This shaft takes torque from a bevel wheel and passes it to the last wheel of a gearbox. Measure from the housing's mid-plane. Taper bearings of 25 mm bore and 15 mm cone width have their inner faces at −42 and +42. The bevel wheel, bore 28 mm, fills −42 to −19 and has a keyway for an 8 × 7 × 20 key. The output wheel runs from +1 to +35, 87.9 mm away: 67 teeth, module 2, 12° left-hand. The shaft has to enter from the plus side through a 52 mm bearing bore, while the bevel wheel is held inside. Peak torque is 195 Nm, speed 631 rpm, in oil. Tooth flanks can't be ground here. We need 2,000 a year.

The centre distance asks for 19 teeth, with a tip diameter of 42.8 mm. That passes the 52 mm bore, so I cut the pinion into the shaft and save a joint. The steel is 16MnCr5: turned, hobbed, case hardened, ground on the seats and lapped on the flanks.

The teeth run from −1 to +37, 2 mm past the wheel at each end. The body beside them is 33 mm, just under the 33.8 mm root, so the hob runs out freely.

The bevel wheel presses onto 28.025 mm against the shoulder at −19, with the key sharing the peak. Over the 4 mm keyway a 24 mm core remains: 16 × 195,000 / (π × 24³) = 72 MPa. The bearing journal on that side starts at −41.5, half a millimetre inside the wheel's hub, so the cone seats on the hub and not on the shaft's step.

The part in FreeCAD (millimetres):

```python
"""Cross shaft."""

import FreeCAD as App
import Part
from FreeCAD import Vector
from math import acos, atan, cos, degrees, pi, radians, sin, tan

SMALL_PRESS = 0.025
JOURNAL = 0.02
LEAD = 0.5  # lead-in chamfer
TAPER_BEARING = (25, 52, 16.25)
TAPER_CONE = 15
BEVEL_KEY = (8, 7, 20, 4, 3.3)
PRESSURE_ANGLE, BACKLASH = 20, 0.1  # the hardened helical flanks are lapped instead of ground
LAST_MODULE = 2
LAST_HELIX = 12
CROSS_TEETH = 19
SPAN = 42  # from the middle to the inner faces of the side bearings
BEVEL_WEB = 19
BEVEL_BORE = 28
CROSS_FACE, CROSS_FROM, CROSS_BODY = 38, -1, 33


def chamfered(corners):
    """(diameter, z) or (diameter, z, chamfer) corners as a list of points in the XZ plane."""
    flat = [Vector(c[0] / 2, 0, c[1]) for c in corners]
    points = []
    for i, (corner, p) in enumerate(zip(corners, flat)):
        near = (flat[i - 1], flat[(i + 1) % len(flat)])
        points += [p + (q - p).normalize() * corner[2] for q in near] if len(corner) > 2 else [p]
    return points


def half_section(corners):
    points = chamfered(corners)
    return Part.Face(Part.makePolygon(points + [points[0]]))


def stepped(start, steps):
    """Corners along a shaft from (diameter, end) steps, each with a lead-in on its outer corner."""
    corners, z = [], start
    for i, (d, end) in enumerate(steps):
        before, after = steps[i - 1][0] if i else 0, steps[i + 1][0] if i + 1 < len(steps) else 0
        corners += [(d, z, LEAD) if d > before + 3 * LEAD else (d, z), (d, end, LEAD) if d > after + 3 * LEAD else (d, end)]
        z = end
    return corners


def keyway(key, d, z):
    """The pocket for a key in the +X side of a shaft, centred on z."""
    x, r = d / 2 - key[3], key[0] / 2
    low, high = z - key[2] / 2, z + key[2] / 2
    a, b = Vector(x, r, low + r), Vector(x, r, high - r)
    c, e = Vector(x, -r, high - r), Vector(x, -r, low + r)
    slot = Part.Wire([
        Part.LineSegment(a, b).toShape(),
        Part.Arc(b, Vector(x, 0, high), c).toShape(),
        Part.LineSegment(c, e).toShape(),
        Part.Arc(e, Vector(x, 0, low), a).toShape(),
    ])
    return Part.Face(slot).extrude(Vector(key[1], 0, 0))


def involute(angle):
    return tan(angle) - angle


def pitch_d(module, teeth, helix):
    return module * teeth / cos(radians(helix))


def twist(module, teeth, helix, length):
    return degrees(2 * length * tan(radians(helix)) / pitch_d(module, teeth, helix))


def helical_teeth(module, teeth, helix, face):
    """A helical gear from z = 0 to face, with a tooth on +X at z = 0; a positive helix is right-handed."""
    pitch = pitch_d(module, teeth, helix) / 2
    alpha = atan(tan(radians(PRESSURE_ANGLE)) / cos(radians(helix)))
    base, root, tip = pitch * cos(alpha), pitch - 1.25 * module, pitch + module
    start = max(base, root)
    half = lambda r: pi / 2 / teeth - BACKLASH / 2 / pitch + involute(alpha) - involute(acos(min(base / r, 1)))
    polar = lambda r, a: Vector(r * cos(a), r * sin(a), 0)
    radii = [root] * (root < base) + [start + (tip - start) * k / 4 for k in range(5)]
    rising, falling = Part.BSplineCurve(), Part.BSplineCurve()
    rising.interpolate([polar(r, -half(r)) for r in radii])
    falling.interpolate([polar(r, half(r)) for r in reversed(radii)])
    tooth = [
        rising.toShape(),
        Part.Arc(polar(tip, -half(tip)), polar(tip, 0), polar(tip, half(tip))).toShape(),
        falling.toShape(),
        Part.Arc(polar(root, half(root)), polar(root, pi / teeth), polar(root, 2 * pi / teeth - half(root))).toShape(),
    ]
    outline = Part.Wire([edge.rotated(Vector(0, 0, 0), Vector(0, 0, 1), 360 * k / teeth) for k in range(teeth) for edge in tooth])

    # a straight sweep, turned by a helix as auxiliary spine
    turn = twist(module, teeth, helix, face)
    spine = Part.Wire([Part.makeLine(Vector(0, 0, 0), Vector(0, 0, face))])
    guide = Part.makeHelix(360 / abs(turn) * face, face, 1, 0, turn < 0)
    sweep = Part.BRepOffsetAPI.MakePipeShell(spine)
    sweep.setAuxiliarySpine(guide, True, 0)
    sweep.add(outline)
    sweep.build()
    sweep.makeSolid()
    return sweep.shape()


def solid_shaft(start, steps):
    section = half_section([(0, start), *stepped(start, steps), (0, steps[-1][1])])
    return section.revolve(Vector(0, 0, 0), Vector(0, 0, 1), 360)


TAPER_JOURNAL = TAPER_BEARING[0] + JOURNAL
CROSS_END = SPAN + TAPER_CONE
CROSS_STEPS = [(TAPER_JOURNAL, -SPAN + 0.5), (BEVEL_BORE + SMALL_PRESS, -BEVEL_WEB), (CROSS_BODY, SPAN), (TAPER_JOURNAL, CROSS_END)]
BEVEL_KEY_AT = (BEVEL_WEB + SPAN) / 2

shaft = solid_shaft(-CROSS_END, CROSS_STEPS)
gear = helical_teeth(LAST_MODULE, CROSS_TEETH, LAST_HELIX, CROSS_FACE)
shaft = shaft.fuse(gear.translated(Vector(0, 0, CROSS_FROM)))
shaft = shaft.cut(keyway(BEVEL_KEY, BEVEL_BORE, -BEVEL_KEY_AT))

result = shaft
Part.show(result)
```
